A robot's cast base is closed underneath by a thin steel plate, and coolant on the stand must not get in. Design the seal between them.

Datum: the base's vertical axis.

- Base: flat-bottomed recess, 196 mm across and 6 mm deep, round a 176 mm opening. Six M3 threads lie on a 186 mm circle.
- Plate: 2 mm steel, 195 mm across, with a 3.4 mm hole at each screw. It bends easily between screws.
- A steel ring round each screw, 5.5 mm outside and 0.8 mm high, sets the gap. The seal should carry the rings, so that none drops out when the arm is worked on from below.
- Splashing coolant and oil, IP65. The plate is removed for repairs and refitted.
- 300 arms a year, one seal in each.

The screws are 93 mm apart and the plate is only 2 mm thick, so solid rubber would bow it and leak midway. Closed-cell nitrile foam is soft enough to be squeezed evenly, and it resists oil. It is cut flat from 1.5 mm sheet and pressed to the 0.8 mm that the steel rings allow.

The outside is 195.5 mm, which drops into the 196 mm recess. The inside follows the 176 mm opening, so the band is 9.75 mm wide.

The ring holes are 5.25 mm, so the foam grips each 5.5 mm ring and holds it while the plate is fitted overhead. Between each ring and the 176 mm opening, 2.25 mm of foam is squeezed against the base, more than the 1.75 mm between the ring's outer side and the plate's edge. Round each hole the band bulges 0.85 mm further inward, which leaves 3.1 mm of foam to hold the ring; the bulge itself hangs over the opening and seals nothing.

CAD program (FreeCAD, mm):

```python
"""Bottom gasket."""

import math
import FreeCAD as App
import Part
from FreeCAD import Vector

FOAM = 1.5
STOP_RING, RING_GRIP = 5.5, 0.25  # over foam, screws tighten on steel rings in the gasket
SUMP_D = 196
SUMP_BORE = 176
SUMP_CIRCLE = 186
SCREW_COUNT = 6


def polar(r, degrees):
    return Vector(r * math.cos(math.radians(degrees)), r * math.sin(math.radians(degrees)), 0)


def ring(count):
    """The angles of a bolt circle that straddles the first axis."""
    return [180 / count + 360 * k / count for k in range(count)]


def opening_face():
    """The sump bore, with a lug of foam left around each screw."""
    bore, circle, lug = SUMP_BORE / 2, SUMP_CIRCLE / 2, (STOP_RING + 6.2) / 2
    # half the angle that a lug takes out of the bore
    half = math.degrees(math.acos((circle**2 + bore**2 - lug**2) / (2 * circle * bore)))
    pitch = 360 / SCREW_COUNT
    edges = []
    for angle in ring(SCREW_COUNT):
        start, end = polar(bore, angle - half), polar(bore, angle + half)
        following = polar(bore, angle + pitch - half)
        edges.append(Part.Arc(start, polar(circle - lug, angle), end).toShape())
        edges.append(Part.Arc(end, polar(bore, angle + pitch / 2), following).toShape())
    return Part.Face(Part.Wire(edges))


def make_bottom_gasket():
    """Closed-cell foam, soft enough for a sheet or a long cover to squeeze it evenly between its screws."""
    gasket = Part.makeCylinder((SUMP_D - 0.5) / 2, FOAM)
    gasket = gasket.cut(opening_face().extrude(Vector(0, 0, FOAM)))
    for angle in ring(SCREW_COUNT):
        gasket = gasket.cut(Part.makeCylinder((STOP_RING - RING_GRIP) / 2, FOAM, polar(SUMP_CIRCLE / 2, angle)))
    return gasket.removeSplitter()


result = make_bottom_gasket()
Part.show(result)
```
